This housing is also a gripper's air cylinder. Datum: centre of the finger faces, x along jaw travel, z up.

Mounting face z 46.7: M3 at x ±15.875; 3 H7 at (12.7, -8), (-12.7, 8). Face y -12.7: two M5 ports, studs 3.5 mm.

Piston 15.82 diameter, between z 31.15 and 42; its rod, 4.95 diameter, ends in a rack 7.7 × 5 between the pinions; bush 11.04, from z 27.2; cap 16.94, z 42 to 44.6, under an 18 mm retaining ring.

Two pinions along y, 15 diameter, 5.7 long, at x ±10.35, z 18.3, in drawn cups 8.73 × 6.35.

Rails on face z 9: M3 at x ±6.35 and ±19.05, y ±7.75, each pulled by 1.2 kN; 3 mm dowels at x ±12.7, y 7.75; M3 screws from -y at x ±12.7, z 11.2, each locked by a screw's 1.5 mm nylon tip from below at y -7.75. Jaws 5.5 wide reach z 11.8, their cages, 8.3 wide, z 10.1.

Sensor clamps, +y side: M3 at x -3.5 and -22, z 15.4.

7 bar, 80 g at most, 1,000 a year.

Eighty grams rules out steel. 7075-T6 comes to an estimated 75 g and gives strong threads, which matters because the rail screws get only 3.2 mm of full thread: the inner ones' drillings end 1.0 mm from the bearing seats. At 1,000 a year it is milled from bar, since a casting would still need every bore cut. Hard anodising gives the cylinder a hard surface.

The cylinder is cut from above in steps of 18, 17, 16.4 and 15.9 mm, so each seal passes the wider steps untouched. An 11 mm seat in its floor takes the bush. The 4.2 mm wall beside the cap's seat sees about 1.4 MPa at 7 bar.

The bearing seats run straight through both walls at 8.7 mm, so they stay in line and a drawn cup meets no shoulder. A pocket 5.8 mm wide leaves a pinion 0.1 mm of end play. Airways of 0.8 mm lead from the port floors and limit the piston's speed.

CAD program (build123d, mm):

```python
"""Body."""

from collections import namedtuple
from math import cos, radians, sin, sqrt, tan
from build123d import *

Bore = namedtuple("Bore", "d depth drill drill_depth mouth")
DRILL_POINT = 140
PITCH = {2: 0.4, 3: 0.5, 5: 0.8}
EDGE = 0.25
LEAD_IN = 0.3


def tapped(d, full, mouth):
    """A blind thread that is full to that depth: the bottoming tap's lead runs 1.5 pitches further, and the drill 1.5 more."""
    return Bore(d, full + 1.5 * PITCH[d], d - PITCH[d], full + 3 * PITCH[d], mouth)


HEIGHT = 46.7
BODY_L, BODY_W, SKIRT_W = 50.8, 25.4, 20.3
BODY_Z = 9.0  # the face that carries the rails
NECK_L, NECK_R, NECK_EDGE = 38.0, 4.5, 0.5
FLARE_Z, FLARE_R, FLARE_ANGLE = 32.8, 6.0, 45
COVE_Z, COVE_R = 26.5, 5.0
SLOT_W, SLOT_Z = 6.8, 12.15
RELIEF_W, RELIEF_Z = 9.2, 10.45
POCKET_L, POCKET_W, POCKET_Z = 42.0, 5.8, 26.0  # its walls and floor hold a pinion within reach of its shaft's lead-in
CHANNEL_W, CHANNEL_DEPTH, SENSOR_Z = 9.7, 0.2, 15.4
SENSOR_X = (-3.5, -22.0)  # 2 x M3 for the clamps of 3 mm inductive sensors
SENSOR_HOLE = Bore(3, 4.5, 2.5, 5.4, 3.4)
MOUNT_AT = [(-15.875, 0), (15.875, 0)]  # mounting face: 2 x M3, 1.25 in apart
MOUNT_HOLE = Bore(3, 8, 2.5, 9.5, 3.6)
LOCATE_AT = [(12.7, -8), (-12.7, 8)]  # 2 x 3 H7 for the adapter plate's dowels
LOCATE_HOLE = Bore(3, 5, 2.8, 6, 3.6)
PORT_X, PORT_Z = -7.4, (41.2, 31.8)
PORT = tapped(5, 3.3, 5.6)  # M5 x 0.8 for push-in fittings with studs to 3.5 long, as deep as the cylinder's wall allows
AIRWAY_D, AIRWAY_X, AIRWAY_END_Y = 0.8, -6.0, -4.3  # orifices, which keep the piston under 0.5 m/s without flow controls
AIRWAY_Z = (41.7, 30.9)  # the upper one notches the cap's shoulder, above the piston's rim
BORE_D, FLOOR_Z = 15.9, 29.9
CAP_SEAT_D, CAP_SEAT_Z = 17.0, 41.95
SEAL_LEAD, SEAL_LEAD_ANGLE = 0.25, 30
THROAT_D, THROAT_Z = BORE_D + 2 * SEAL_LEAD, 41.25  # its lead-in lies above the piston seal's travel; the upper airway ends here, where the seal goes in untouched
MOUTH_D = 18.0  # wider than the cap's seat, so that the cap's seal passes the ring's groove untouched
RING_GROOVE_D, RING_GROOVE_W, RING_GROOVE_TOP = 19.0, 1.1, 45.6  # DIN 472 for an 18 bore
MOUTH_Z = RING_GROOVE_TOP - RING_GROOVE_W
BUSH_SEAT_D, BUSH_Z, ROD_HOLE_D = 11.0, 27.2, 8.0
AXIS_X, AXIS_Z = 10.35, 18.3
CUP_SEAT_D, CUP_SEAT_EDGE = 8.7, 0.3  # tight for aluminium
RAIL_T = 3.8
SCREW_Y, SCREW_PITCH = 7.75, 12.7
SCREW_X = [SCREW_PITCH * (k - 1.5) for k in range(4)]
DOWEL_X = (-SCREW_PITCH, SCREW_PITCH)
RAIL_SCREW_L = 7
RAIL_SCREW_HOLE = tapped(3, RAIL_SCREW_L - RAIL_T, 3.2)  # as deep as the bearing seats and sensor holes allow; its screw is tightened to 1.0 N m
RAIL_DOWEL_HOLE = Bore(2.99, 3.7, 2.8, 4.22, 3.6)  # press fit for ISO 2338 3 m6 dowels
PRELOAD_Z = 11.2
PRELOAD_HOLE = Bore(3, 8, 2.5, 9, 3.4)  # tapped through into the slot
LOCK_HOLE_D, LOCK_HOLE_DEPTH = 2.0, 1.5  # the tip's way through the body
DOWN = (Align.CENTER, Align.CENTER, Align.MAX)


def point_length(d):
    return d / 2 / tan(radians(DRILL_POINT / 2))


def turned(outline):
    """A solid of revolution about z from (radius, z) corners."""
    with BuildPart() as solid:
        with BuildSketch(Plane.XZ):
            Polygon(*outline, align=None)
        revolve(axis=Axis.Z)
    return solid.part


def drilled(d, depth):
    """What a drill takes out below z = 0."""
    return turned([(0, 0), (d / 2, 0), (d / 2, -depth), (0, -depth - point_length(d))])


def bored(hole):
    """What a Bore takes out below z = 0."""
    r, core = hole.d / 2, hole.drill / 2
    return turned([(0, 0), (hole.mouth / 2, 0), (r, r - hole.mouth / 2), (r, -hole.depth), (core, -hole.depth),
                   (core, -hole.drill_depth), (0, -hole.drill_depth - point_length(hole.drill))])


def sunk_through(d, length, edge):
    """A through hole from z = 0 down to -length, with both mouths chamfered."""
    r = d / 2
    return turned([(0, 0), (r + edge, 0), (r, -edge), (r, edge - length), (r + edge, -length), (0, -length)])


def facing(at, normal):
    return Location(Plane(at, z_dir=normal))


def flare(angle):
    """A point of the blend under the neck: how far it stands out from the neck's wall, and its height."""
    return FLARE_R * (1 - cos(radians(angle))), FLARE_Z - FLARE_R * sin(radians(angle))


def shoulder_cut():
    """What is milled away beside the neck at the +x end: the flare's profile, led round both corners."""
    reach, (out, z) = 12, flare(FLARE_ANGLE)
    cx, cy = NECK_L / 2 - NECK_R, BODY_W / 2 - NECK_R
    with BuildSketch(Plane.XZ.offset(-cy)) as profile:
        with BuildLine(Pos(NECK_L / 2, 0)):
            ThreePointArc(flare(0), flare(FLARE_ANGLE / 2), (out, z))
            Polyline((out, z), (reach, z - (reach - out) / tan(radians(FLARE_ANGLE))), (reach, HEIGHT + 1), (0, HEIGHT + 1), flare(0))
        make_face()
    with BuildPart() as cut:
        revolve(profile.sketch, Axis((cx, cy, 0), (0, 0, 1)), 90)
        mirror(about=Plane.XZ)
        extrude(profile.sketch, amount=2 * cy, dir=(0, -1, 0))
    return cut.part


def cove_centre_z():
    return COVE_Z - sqrt(COVE_R ** 2 - (COVE_R - (BODY_W - SKIRT_W) / 2) ** 2)


def plan_corners():
    """The body's outline from below; its corners are cut so that the skirt's upright edges are broken."""
    cut = (BODY_W - SKIRT_W) / 2 + EDGE
    x, y = BODY_L / 2, BODY_W / 2
    return [(x, y - cut), (x - cut, y), (cut - x, y), (-x, y - cut), (-x, cut - y), (cut - x, -y), (x - cut, -y), (x, cut - y)]


lead = SEAL_LEAD / tan(radians(SEAL_LEAD_ANGLE))
mouth, seat, throat, bore, bush = MOUTH_D / 2, CAP_SEAT_D / 2, THROAT_D / 2, BORE_D / 2, BUSH_SEAT_D / 2
with BuildPart() as body:
    with BuildSketch(Plane.XY.offset(BODY_Z)):
        Polygon(*plan_corners(), align=None)
    extrude(amount=HEIGHT - BODY_Z)
    with PolarLocations(0, 2):
        add(shoulder_cut(), mode=Mode.SUBTRACT)
    chamfer(body.faces().sort_by(Axis.Z)[-1].edges(), NECK_EDGE)
    # Coves and skirt
    with BuildSketch(Plane.YZ):
        with Locations(*[(side * (SKIRT_W / 2 + COVE_R), cove_centre_z()) for side in (-1, 1)]):
            Circle(COVE_R)
            Rectangle(2 * COVE_R, HEIGHT, align=(Align.CENTER, Align.MAX))
    extrude(amount=BODY_L, both=True, mode=Mode.SUBTRACT)
    chamfer(body.faces().sort_by(Axis.Z)[0].edges(), EDGE)
    # Stepped slot for jaws and cages, and the channel that locates the sensor clamps
    with BuildSketch(Plane.YZ):
        Rectangle(SLOT_W, 2 * SLOT_Z)
        Rectangle(RELIEF_W, 2 * RELIEF_Z)
        with Locations((SKIRT_W / 2, SENSOR_Z)):
            Rectangle(2 * CHANNEL_DEPTH, CHANNEL_W)
    extrude(amount=BODY_L, both=True, mode=Mode.SUBTRACT)
    # Gear pocket
    with BuildSketch():
        SlotOverall(POCKET_L, POCKET_W)
    extrude(amount=POCKET_Z, mode=Mode.SUBTRACT)
    with BuildSketch(Plane.XY.offset(SLOT_Z)):
        SlotOverall(POCKET_L + 2 * LEAD_IN, POCKET_W + 2 * LEAD_IN)
    extrude(amount=2 * LEAD_IN, taper=45, mode=Mode.SUBTRACT)
    # Cylinder: mouth, cap seat, throat, bore, bush seat and the way for the rod
    add(turned([(0, HEIGHT), (mouth + SEAL_LEAD, HEIGHT), (mouth, HEIGHT - lead), (mouth, MOUTH_Z),
                (seat + SEAL_LEAD, MOUTH_Z), (seat, MOUTH_Z - lead), (seat, CAP_SEAT_Z), (throat, CAP_SEAT_Z), (throat, THROAT_Z),
                (bore, THROAT_Z - lead), (bore, FLOOR_Z), (bush + LEAD_IN, FLOOR_Z), (bush, FLOOR_Z - LEAD_IN), (bush, BUSH_Z),
                (ROD_HOLE_D / 2, BUSH_Z), (ROD_HOLE_D / 2, POCKET_Z - 1), (0, POCKET_Z - 1)]), mode=Mode.SUBTRACT)
    with Locations((0, 0, RING_GROOVE_TOP)):
        Cylinder(RING_GROOVE_D / 2, RING_GROOVE_W, align=DOWN, mode=Mode.SUBTRACT)
    # Bearing seats, in line through both walls
    with Locations(*[facing((side * AXIS_X, -SKIRT_W / 2 - EDGE, AXIS_Z), (0, -1, 0)) for side in (-1, 1)]):
        add(sunk_through(CUP_SEAT_D, SKIRT_W + 2 * EDGE, CUP_SEAT_EDGE + EDGE), mode=Mode.SUBTRACT)
    # Ports and airways
    with Locations(*[facing((PORT_X, -BODY_W / 2, z), (0, -1, 0)) for z in PORT_Z]):
        add(bored(PORT), mode=Mode.SUBTRACT)
    with Locations(*[facing((AIRWAY_X, -BODY_W / 2, z), (0, -1, 0)) for z in AIRWAY_Z]):
        add(drilled(AIRWAY_D, BODY_W / 2 + AIRWAY_END_Y), mode=Mode.SUBTRACT)
    # Ways for the lock screws' tips
    with Locations(*[facing((x, -SCREW_Y, BODY_Z), (0, 0, -1)) for x in DOWEL_X]):
        add(drilled(LOCK_HOLE_D, LOCK_HOLE_DEPTH), mode=Mode.SUBTRACT)
    # Tapped and reamed holes
    for hole, places, normal in (
            (MOUNT_HOLE, [(x, y, HEIGHT) for x, y in MOUNT_AT], (0, 0, 1)),
            (LOCATE_HOLE, [(x, y, HEIGHT) for x, y in LOCATE_AT], (0, 0, 1)),
            (RAIL_SCREW_HOLE, [(x, side * SCREW_Y, BODY_Z) for x in SCREW_X for side in (-1, 1)], (0, 0, -1)),
            (RAIL_DOWEL_HOLE, [(x, SCREW_Y, BODY_Z) for x in DOWEL_X], (0, 0, -1)),
            (PRELOAD_HOLE, [(x, -SKIRT_W / 2, PRELOAD_Z) for x in DOWEL_X], (0, -1, 0)),
            (SENSOR_HOLE, [(x, SKIRT_W / 2 - CHANNEL_DEPTH, SENSOR_Z) for x in SENSOR_X], (0, 1, 0))):
        with Locations(*[facing(at, normal) for at in places]):
            add(bored(hole), mode=Mode.SUBTRACT)

result = body.part
```
